- Holds the battery strap of a small racing drone against the underside of its frame.
- Datum: centre of the face that touches the frame; x runs fore and aft.
- Four M3 × 16 screws pass through at (±22, ±10.5). They also cross 7.2 mm of other pieces and need at least 5 mm of thread beyond, which leaves up to 3.8 mm here.
- The strap, 16 wide and 1.5 thick, passes between this piece and the frame along y, centred on x = 0. It must slide through when threaded.
- Screw heads 5.7 mm across and 1.65 mm high stand down from the frame at (±15.25, ±15.25).
- A flat guard plate lies underneath.
- Load: the strap pulls down with 12 N at full thrust.
- Wet grass and grit. 2,000 a year.

The strap needs a passage while the screws clamp the piece flat, so I mill a channel 17 wide and 2 deep into 3 mm aluminium 6061-T6. That leaves 0.5 mm over the strap and a 1 mm floor under it.

Taking all 12 N at mid-span, with no help from the guard, the floor sees 6 N × 22 mm on a 24 × 1 mm section: 33 MPa, far below the yield of this alloy.

The middle is 24 mm wide, which passes the neighbouring screw heads by 0.4 mm. Only the four ears reach further out, with at least 1.7 mm of metal round each hole. Both mouths of the channel flare to 20 mm, to lead the strap in. Two windows of 6 × 13 mm take out idle metal. The piece is tumbled so that no edge cuts the strap, then anodised against the wet.

The model, in FreeCAD:

```python
"""Battery mount."""

from math import sin, tan
import FreeCAD as App
import Part
from FreeCAD import Vector

M3_CLEAR = 3.2
POST_X, POST_Y = 22, 10.5
MOUNT_T, MOUNT_W, MOUNT_EAR_R = 3, 24, 3.5
MOUNT_RECESS, RECESS_FROM = 4, 1.5  # both ends draw in between their ears
CHANNEL_W, CHANNEL_DEPTH, CHANNEL_MOUTH = 17, 2, 1.5
MOUNT_WINDOW, MOUNT_WINDOW_X = (6, 13), 14.5
SIGNS = ((1, 1), (-1, 1), (-1, -1), (1, -1))
POSTS = [(sx * POST_X, sy * POST_Y) for sx, sy in SIGNS]


def rounded(corners):
    """A face from corners (x, y, radius)."""
    points = [Vector(x, y, 0) for x, y, _ in corners]
    edges, ends = [], []
    for k, (point, (_, _, r)) in enumerate(zip(points, corners)):
        back, on = (points[k - 1] - point).normalize(), (points[(k + 1) % len(points)] - point).normalize()
        half = back.getAngle(on) / 2
        ends.append((point + back * (r / tan(half)), point + (back + on).normalize() * (r * (1 / sin(half) - 1)), point + on * (r / tan(half))))
    for k, (start, middle, end) in enumerate(ends):
        edges.append(Part.makeLine(ends[k - 1][2], start))
        edges.append(Part.Arc(start, middle, end).toShape())
    return Part.Face(Part.Wire(edges))


def mount_outline():
    """The outline that mount and guard share, with their windows and screw holes."""
    ear_x, ear_y = POST_X + MOUNT_EAR_R, POST_Y + MOUNT_EAR_R
    recess_y = POST_Y - RECESS_FROM
    quarter = [(ear_x - MOUNT_RECESS, recess_y - MOUNT_RECESS, 4), (ear_x, recess_y, MOUNT_EAR_R), (ear_x, ear_y, MOUNT_EAR_R), (POST_X - 1, ear_y, 2), (POST_X - 3.5, MOUNT_W / 2, 3)]
    half = quarter + [(-x, y, r) for x, y, r in quarter[::-1]]
    face = rounded(half + [(-x, -y, r) for x, y, r in half])
    width, length = MOUNT_WINDOW
    window = rounded([(sx * width / 2, sy * length / 2, 2.5) for sx, sy in SIGNS])
    openings = [window.translated(Vector(x, 0, 0)) for x in (-MOUNT_WINDOW_X, MOUNT_WINDOW_X)]
    for x, y in POSTS:
        openings.append(Part.Face(Part.Wire(Part.makeCircle(M3_CLEAR / 2, Vector(x, y, 0)))))
    return face.cut(openings).Faces[0]


def strap_channel():
    """The channel for the strap, chamfered at both mouths."""
    half, edge = CHANNEL_W / 2, MOUNT_W / 2
    quarter = [(half, edge - CHANNEL_MOUTH), (half + 3 * CHANNEL_MOUTH, edge + 2 * CHANNEL_MOUTH), (half + 3 * CHANNEL_MOUTH, edge + 4 * CHANNEL_MOUTH)]
    end = quarter + [(-x, y) for x, y in quarter[::-1]]
    points = [Vector(x, y, 0) for x, y in end + [(-x, -y) for x, y in end]]
    return Part.Face(Part.makePolygon(points + points[:1]))


outline, channel = mount_outline(), strap_channel()
mount = outline.extrude(Vector(0, 0, -MOUNT_T))
mount = mount.cut(channel.extrude(Vector(0, 0, -CHANNEL_DEPTH)))

result = mount
Part.show(result)
```
